- Job: carries the rear end of an air cylinder's rod.
- Rod: hardened and polished steel, 7.96 mm across, sliding 5.7 mm each way for 30 million cycles. It should have about 0.04 mm of play.
- Seat: a 10.00 mm bore in aluminium, 5 mm deep from its front edge, which is the datum. Behind it stands a shoulder with an 8.5 mm hole.
- It enters from the front, and nothing else may be needed to keep it in place.
- Side load: 65 N steady, about 250 N for an instant when the rod lands hard.
- Greased once, at assembly; 0 to 50 °C.
- Yearly need: 1,500.

The rod is hard steel and the seat is soft aluminium, so a phosphor bronze sleeve goes between them. The load is light: over the 4.4 mm left between the chamfers, 65 N gives 65 / (8 × 4.4) = 1.8 MPa, and the blow about 7.1 MPa.

The outside is 10.03 mm, a 0.03 mm press fit that holds it without a screw or adhesive. Pressing closes the bore, so it is made 8.02 mm and should end near 8.00 mm, which gives the 0.04 mm of play. That closing is to be checked on first parts.

Outside and bore are turned in one holding, which keeps the 1 mm wall even. All four edges have a 0.3 mm chamfer, to lead the bush into its seat and the rod into the bush.

The model, in FreeCAD:

```python
"""Bearing bush."""

import FreeCAD as App
import Part
from FreeCAD import Vector

EDGE_BREAK = 0.3
BUSH_D, BUSH_LENGTH, BUSH_PRESS = 10, 5, 0.03  # the seat's bore and depth, and the press fit
BUSH_BORE = 8.02  # closes to about 8.00 when pressed in

bush = Part.makeCylinder((BUSH_D + BUSH_PRESS) / 2, BUSH_LENGTH)
bush = bush.cut(Part.makeCylinder(BUSH_BORE / 2, BUSH_LENGTH))
bush = bush.makeChamfer(EDGE_BREAK, [e for e in bush.Edges if isinstance(e.Curve, Part.Circle)])

result = bush
Part.show(result)
```
